Two trays, one above the other, hang from the forearms of a waiter robot. This part holds their left side; 300 a year.

Datum: heights from the floor; x left and y to the rear from the robot's axis.
- It rests on two spacers at x 177, y -160 and -255, height 910, with M5 screws from above.
- Upper tray: its strips lie at height 913, with M4 screws at (148, -130) and (188, -298).
- Lower tray: strips at height 708, M4 screws at (188, -181) and (188, -357). This tray is 450 wide.
- A touch button, 86 square, faces outward at y -222, height 846, on two M4 screws 60 apart along y. Its cable plug, 9 mm across, passes at y -196, height 872.
- A small sensor holder hangs under the lower tray on two M3 screws at x 189 and 203, y -300.
- Load: up to 50 N from each tray.
- Guests and staff touch it; food and wet cloths.

Everything here lies on two levels and one side, which makes a C: two flanges and a web. I cut it from 3 mm stainless 304 and bend it twice. Stainless needs no coating that plates could chip, and tumbling takes the sharpness off the edges that hands meet.

The web's inner face lies at x 226.5, so it passes 1.5 outside the lower tray's rim. It narrows between the trays and leans forward, since the lower tray stands further forward, and it leaves a flat for the button. A hole of 11 passes the cable plug.

Strength is no issue. 50 N at 40 mm from the web bends its 141 mm wide neck with about 10 MPa. The thickness is for stiffness: 2 mm sheet would let the lower tray sway 3.4 times as far.

The spacers' holes are 6.6 for M5 screws, which leaves room to line the trays up. The lower flange is tapped M3, so the sensor holder needs no nuts.

The part in FreeCAD (millimetres):

```python
"""Left bracket."""

import FreeCAD as App
import Part
from FreeCAD import Vector

ARM_X = 177
UPPER_Z = 917
LOWER_Z = 712
TRAY_SCREW_X = 188
UPPER_SCREWS = [(148, -130), (TRAY_SCREW_X, -298)]  # rear and front
LOWER_SCREWS = [(TRAY_SCREW_X, -181), (TRAY_SCREW_X, -357)]
STRIP = (400, 24, 4)  # under each pair of tray screws
BRACKET_X, BRACKET_T = 228, 3
BRACKET_TOP, BRACKET_LOW = UPPER_Z - STRIP[2], LOWER_Z - STRIP[2]
TOP_FLANGE, LOW_FLANGE = (136, -112, -314), (174, -130, -372)  # inner x, rear y, front y
BRACKET_BAND, BRACKET_NECK = 24, [(-143, -284), (-168, -324)]  # rear and front y of the web, above and below
EXIT_PITCH = 60
EXIT_Y = -222
EXIT_Z = 846
EXIT_WAY, EXIT_HOLE = (-196, 872), 11  # y, z of its cable; the hole passes a three-pole JST PH plug, 9 across its corners
SPACER_Y = (-160, -255)
LOOKOUT_PITCH = 14
CLIFF_X = 196
CLIFF_Y = -300
SIDES = (1, -1)  # left, right
CLEAR = {3: 3.4, 4: 4.5, 5: 5.5, 6: 6.6, 8: 9}  # clearance holes, ISO 273


def prism(points, direction):
    """A polygon drawn out along a direction."""
    return Part.Face(Part.makePolygon(points + points[:1])).extrude(direction)


def bent(t):
    """The sheet of thickness t, bent twice with an inside radius of one thickness."""
    top, low = BRACKET_TOP, BRACKET_LOW - t
    outer, inner = BRACKET_X + t / 2, BRACKET_X - t / 2
    section = [(TOP_FLANGE[0], top), (outer, top), (outer, low), (LOW_FLANGE[0], low),
               (LOW_FLANGE[0], low + t), (inner, low + t), (inner, top - t), (TOP_FLANGE[0], top - t)]
    sheet = prism([Vector(x, 0, z) for x, z in section], Vector(0, -400, 0))
    for x, radius in ((outer, 2 * t), (inner, t)):
        bends = [e for e in sheet.Edges if e.BoundBox.YLength > 1 and abs(e.CenterOfMass.x - x) < 0.01]
        # the outside face also carries the tangent edges of no earlier bend
        sheet = sheet.makeFillet(radius, bends)
    return sheet


def make_left_bracket():
    top, low = BRACKET_TOP - BRACKET_T / 2, BRACKET_LOW - BRACKET_T / 2
    (rear_up, front_up), (rear_down, front_down) = BRACKET_NECK
    under, over = BRACKET_TOP - BRACKET_BAND, BRACKET_LOW + BRACKET_BAND
    outline = [(TOP_FLANGE[1], top + 5), (TOP_FLANGE[2], top + 5), (TOP_FLANGE[2], under), (front_up, under - 8), (front_down, over + 6), (LOW_FLANGE[2], over - 4),
               (LOW_FLANGE[2], low - 5), (LOW_FLANGE[1], low - 5), (LOW_FLANGE[1], over - 4), (rear_down, over + 6), (rear_up, under - 8), (TOP_FLANGE[1], under)]
    side = prism([Vector(0, y, z) for y, z in outline], Vector(300, 0, 0))
    side = side.makeFillet(8, [e for e in side.Edges if e.BoundBox.XLength > 1 and low + 10 < e.CenterOfMass.z < top - 10])

    bracket = bent(BRACKET_T).common(side)
    bracket = bracket.makeFillet(5, [e for e in bracket.Edges if e.BoundBox.ZLength > 1 and e.CenterOfMass.x < LOW_FLANGE[0] + 1])

    cutters = []
    for z, holes, d in ((top, UPPER_SCREWS, CLEAR[4]), (low, LOWER_SCREWS, CLEAR[4]), (top, [(ARM_X, y) for y in SPACER_Y], CLEAR[6]),
                        (low, [(CLIFF_X + s * LOOKOUT_PITCH / 2, CLIFF_Y) for s in SIDES], 3)):
        for x, y in holes:
            cutters.append(Part.makeCylinder(d / 2, 2 * BRACKET_T, Vector(x, y, z - BRACKET_T)))
    exits = [(EXIT_Y + s * EXIT_PITCH / 2, EXIT_Z, 2.25) for s in SIDES] + [(*EXIT_WAY, EXIT_HOLE / 2)]
    for y, z, radius in exits:
        cutters.append(Part.makeCylinder(radius, 2 * BRACKET_T, Vector(BRACKET_X - BRACKET_T, y, z), Vector(1, 0, 0)))
    return bracket.cut(cutters)


result = make_left_bracket()
Part.show(result)
```
